A robot's neck turns on a small servo that stands upright in the chest. This part carries the servo from below and holds the neck's lower pivot. x is rearward from the yaw axis, y from the middle.

- Servo base: x -5.75 to 17.25, y ±5.75, with M1.6 threads at x = -4 and 15.5, y ±4, 5.6 mm deep.
- Chest frame: a beam below, x 5 to 8, in a recess 17 mm wide. M1.6 × 8 screws come up through its 5.5 mm height at x = 6.5, y ±3.
- Lower pivot: a shoulder screw on the yaw axis, from below, with an M2 thread 2.5 mm long.
- The neck's lower arm swings 0.25 mm under this part, ahead of the beam.
- The servo's peak torque is 0.15 N m.
- Quantity: 5 a year.

The servo's torque has to reach the frame through two screws only 6 mm apart: 0.15 N m / 6 mm = 25 N on each. Aluminium 6061-T6 holds such small threads well, and a flat plate is quickly laser cut and then drilled in a jig.

Thickness comes from the threads. The frame screws are 8 mm long and pass a 5.5 mm beam, which leaves 2.5 mm; the pivot's thread is 2.5 mm too. A 3 mm plate takes both without a screw touching the servo.

The neck's arm passes 0.25 mm below, so no head may stand out. The four servo screws are countersunk from underneath. The outline, 24.5 × 13 mm with 2 mm corners, follows the servo with 0.75 mm to spare all round and leaves 2 mm on each side in the frame's recess.

The part in CadQuery (millimetres):

```python
"""Chest floor."""

import cadquery as cq

CLEAR = {1.6: 1.8, 2: 2.2}
SINK = {1.6: 3.2, 2: 4.5}
CHEST_FRONT = -43
FRAME_T = 3
FLOOR_SCREW_Y = 3
FLOOR_T = 3
FLOOR_HALF = 6.5
NECK_X = -48
MICRO_SCREWS = [(x, y) for x in (-4, 15.5) for y in (-4, 4)]

floor = (
    cq.Workplane("XY", origin=(-6.5, 0, 0))
    .box(18 + 6.5, 2 * FLOOR_HALF, FLOOR_T, centered=(False, True, False))
    .edges("|Z")
    .fillet(2)
)

# Clearance holes for countersunk screws.
floor = (
    floor.faces("<Z")
    .workplane(origin=(0, 0, 0))
    .pushPoints(MICRO_SCREWS)
    .cskHole(CLEAR[1.6], SINK[1.6], 90)
)

floor = floor.faces(">Z").workplane(origin=(0, 0, 0)).hole(2)
floor = (
    floor.faces(">Z")
    .workplane(origin=(0, 0, 0))
    .pushPoints([(CHEST_FRONT + FRAME_T / 2 - NECK_X, s * FLOOR_SCREW_Y) for s in (-1, 1)])
    .hole(1.6)
)

result = floor
```
